- In a truck's cab the driver's boots scuff the painted side panel, in the corner next to the bulkhead. This part takes the wear.
- Positions: x forward from the truck's rear end, y to the left of its centre line, z from the floor.
- Side panel: inner face at y 592. Bulkhead: rear face at x 575.
- A storage tray on the same panel begins at z 900. The floor mat's top is at z 490.
- The nearest pedal is centred at x 520; its tread lies below z 600 and must stay free.
- Kicks only, no steady load. 150 a year.

A flat plate against the panel is enough, since the panel behind it takes the force of a kick. I choose S235, 3 mm thick: it outlasts the panel's paint and takes only 3 mm from the foot room.

It stands in the corner, with one edge on the bulkhead at x 575, and is 50 wide. It runs from z 610, above the pedal's tread, to z 895, which leaves 5 mm below the storage tray for paint and fitting.

The plate is laser-cut with no holes or bends, and welded to the panel before painting, so no screw heads stand where a boot could catch.

CAD program (FreeCAD, mm):

```python
"""Kick plate."""

import FreeCAD as App
import Part
from FreeCAD import Vector

BODY_Y = 597
SKIN_T = 5
INNER_Y = BODY_Y - SKIN_T
BULK_X = 575
KICK_X, KICK_Z = 525, (610, 895)

result = Part.makeBox(BULK_X - KICK_X, 3, KICK_Z[1] - KICK_Z[0], Vector(KICK_X, INNER_Y - 3, KICK_Z[0]))
Part.show(result)
```
